Design the fixed half of a three-way stopcock that links a vessel to a vacuum hose and a gas hose. The datum is the point where the plug's axis crosses the plane of the ports; z runs toward the handle.

- The plug is a greased glass cone, 15 mm across at z = 15, narrowing 1:10 on the diameter toward -z. It runs from about z = 16 to -12.8 and may sink a little in use. Its holes are 2.5 mm, at z = 0.
- Three glass tubes meet this part end to end, 13.5 mm from the axis: two hose connectors, 8 mm outside and 4 mm bore, at 50° and -40°, and the vessel's arm, 10 mm outside and 5 mm bore, at 230°.
- A flat washer, 20 mm across with a 10.5 mm hole, rubs on the end face at z = -15 under 14 N.
- Hoses push with 30 N; users grip this part meanwhile.
- Full vacuum, 0.4 bar of gas, solvents, autoclave at 121 °C.
- Yearly need: 1,000.

The plug is glass and the neighbours are fused on, so this is borosilicate glass 3.3 too: heavy tubing tooled on the glass lathe, with three necks sealed on. The seat is ground after annealing and lapped with its own plug.

The wall is 3 mm around the seat. Passages start at 2.5 mm to match the plug and widen through the necks to 4 or 5 mm, so no seam has a step.

The ground seat runs from z = -12 to 14.5, shorter than the cone, which therefore overruns it at both ends and wears no ridge. Behind it the bore flares to 13.3 mm at the end face and gives the plug room to sink.

A bead rounds off each end, 23 mm across in front and 21.5 mm behind. The rear one leaves a flat ring, 13.3 to 17.9 mm across, on which the washer rubs.

The part in CadQuery (millimetres):

```python
"""Barrel."""

from math import cos, radians, sin
import cadquery as cq

TAPER, LEAD_IN = 1 / 10, 0.5  # the ground seat; the taper is on the diameter
ARM_D = 10
ARM_ANGLE = 50
HEAVY_WALL = 2.5
SEAT_D, BARREL_WALL, FRONT_BEAD_D, BACK_BEAD_D = 15, 3, 23, 21.5
PORT_L, PORT_D, PORT_BLEND = 13.5, 8.6, 1
COLLAR_L, COLLAR_RUN, COLLAR_R = 11.5, 1.5, 3
BARB_ANGLES = (ARM_ANGLE, ARM_ANGLE - 90)  # vacuum, gas
BARREL_L, BEAD_L, BEAD_R, PASSAGE = 30, 4, 1.8, 2.5
RELIEF_L, RELIEF = 3, 0.5  # the seat's small end is relieved, so that the cone overruns it and wears no ridge
BARB_D = 8
BARB_BORE = 4
FRONT, BACK = BARREL_L / 2, -BARREL_L / 2


def spoke(angle):
    """The barrel's plane that looks outward through a port."""
    return cq.Plane((0, 0, 0), xDir=(0, 0, 1), normal=(cos(radians(angle)), sin(radians(angle)), 0))


def seat_r(z):
    return (SEAT_D + TAPER * (z - FRONT)) / 2


def ground_bore(mouth, low, top):
    """A female taper with its lead-in."""
    return [((mouth - TAPER * (top - z)) / 2, z) for z in (low, top - LEAD_IN)] + [(mouth / 2 + LEAD_IN, top)]


def turn(profile, plane=cq.Plane.XY()):
    """Revolves a profile about the plane's normal: (r, z) is a corner, (r, z, R) a rounded one."""
    points = [(0, profile[0][1]), *[p[:2] for p in profile], (0, profile[-1][1]), (0, profile[0][1])]
    half = cq.Sketch().polygon(points)
    for r, z, radius in (p for p in profile if len(p) == 3):
        half = half.reset().vertices(cq.selectors.NearestToPointSelector((r, z, 0))).fillet(radius)
    half.reset()
    return (
        cq.Workplane(cq.Plane(plane.origin, xDir=plane.xDir, normal=plane.yDir * -1))
        .placeSketch(half)
        .revolve(360, (0, 0, 0), (0, 1, 0))
    )


ARM_BORE = ARM_D - 2 * HEAVY_WALL
WAIST = FRONT - BEAD_L - 1
BARREL_OUTER = [(seat_r(BACK), BACK), (BACK_BEAD_D / 2, BACK, BEAD_R), (BACK_BEAD_D / 2, BACK + BEAD_L, BEAD_R),
                *[(seat_r(z) + BARREL_WALL, z, PORT_BLEND) for z in (-WAIST, WAIST)],
                (FRONT_BEAD_D / 2, FRONT - BEAD_L, BEAD_R), (FRONT_BEAD_D / 2, FRONT, BEAD_R), (seat_r(FRONT), FRONT)]
SEAT_END = BACK + RELIEF_L
BARREL_BORE = [(seat_r(SEAT_END) + RELIEF, BACK), *ground_bore(SEAT_D, SEAT_END, FRONT)]
BARB_NECK = [(PORT_D / 2, seat_r(0)), (PORT_D / 2, COLLAR_L, COLLAR_R),
             (BARB_D / 2, COLLAR_L + COLLAR_RUN, COLLAR_R), (BARB_D / 2, PORT_L)]
ARM_NECK = [(ARM_D / 2, seat_r(0)), (ARM_D / 2, PORT_L)]
NECKS = [*[(angle, BARB_NECK, BARB_BORE) for angle in BARB_ANGLES], (ARM_ANGLE + 180, ARM_NECK, ARM_BORE)]


def port_profile(bore):
    return [(PASSAGE / 2, seat_r(0) - 1), (PASSAGE / 2, seat_r(0) + BARREL_WALL), (bore / 2, PORT_L)]


seam = radians(ARM_ANGLE + 90)
barrel = turn(BARREL_OUTER, cq.Plane((0, 0, 0), xDir=(cos(seam), sin(seam), 0), normal=(0, 0, 1)))
for angle, neck, _ in NECKS:
    barrel = barrel.union(turn(neck, spoke(angle)))
# The edges in which a branch meets a round body
barrel = barrel.edges("%BSPLINE").fillet(PORT_BLEND)
barrel = barrel.cut(turn(BARREL_BORE))
for angle, _, bore in NECKS:
    barrel = barrel.cut(turn(port_profile(bore), spoke(angle)))

result = barrel
```
